This piece ties together the free ends of three 20 mm rods that turn with a hoist's drum, and carries them on a bearing. Distances count from a fixed plate behind it. The rods end 14 mm from that plate, on a 42 mm radius at 0, 135 and 225 degrees, each with an M8 thread in its end. The 6005 bearing, 25 × 47 × 12 mm, lies on their common axis between 4 and 16 mm. It runs on a fixed 25 mm shaft, which goes from the plate right through this piece and on into the drum. The sliding drum comes as near as 25 mm, and fixed rollers surround everything at a 69 mm radius. The bearing carries up to 1.5 kN at 37 rpm. 300 a year.

There are 25 mm between drum and plate, and bearing, rod ends and screw heads must share them. I make a disc 18 mm thick, from 4 to 22 mm off the plate.

The rods enter 8 mm deep in sockets of 20.03 mm, a sliding fit, so the disc can be taken off for service. An M8 screw draws each rod to its socket's floor. The screw heads sink 5 mm into counterbores; they still stand out by 3 mm, which leaves 1 mm to the plate.

The bearing is pressed from the back into a seat 12 mm deep, against a shoulder with a 42 mm bore. The outside is 112 mm, which leaves 4 mm of steel beyond the rods and 13 mm to the rollers.

C45 is turned from a sawn slug, and the sockets are milled.

The part in CadQuery (millimetres):

```python
"""Tail disc. z = 0 is its face towards the drum, 22 mm off the plate; z rises towards the plate."""

from math import cos, radians, sin
import cadquery as cq


def polar(radius, angle):
    return radius * cos(radians(angle)), radius * sin(radians(angle))


CLEAR = {3: 3.4, 4: 4.5, 5: 5.5, 6: 6.6, 8: 9, 10: 11, 12: 13.5}
CBORE = {3: 6.5, 4: 8, 5: 10, 6: 11, 8: 15}
LEAD_IN = 0.5
SEAT_PRESS = 0.02
BEARINGS = {6003: (17, 35, 10), 6004: (20, 42, 12), 6005: (25, 47, 12), 6204: (20, 47, 14), 6804: (20, 32, 7)}
DISC_D = 112
TAIL_T = 18
TAIL_SEAT = 13
ROD_SOCKET = 8
ROD_D, RODS = 20, [polar(42, a) for a in (0, 135, 225)]
ROD_SLIP = ROD_D + 0.03

# Disc with its stepped bearing bore
tail = (
    cq.Workplane("XY")
    .circle(DISC_D / 2)
    .extrude(TAIL_T)
    .faces(">Z")
    .workplane()
    .cboreHole(42, BEARINGS[6005][1] - SEAT_PRESS, BEARINGS[6005][2])
)

# Rod sockets, then the lead-ins on every rim of both faces
sockets = cq.Workplane("XY").pushPoints(RODS).circle(ROD_SLIP / 2).extrude(ROD_SOCKET)
tail = tail.cut(sockets).faces("<Z or >Z").edges().chamfer(LEAD_IN)

# Counterbored screw holes into the rods
tail = (
    tail.faces(">Z")
    .workplane(origin=(0, 0, TAIL_T))
    .pushPoints(RODS)
    .cboreHole(CLEAR[8], CBORE[8], TAIL_T - TAIL_SEAT)
)

result = tail
```
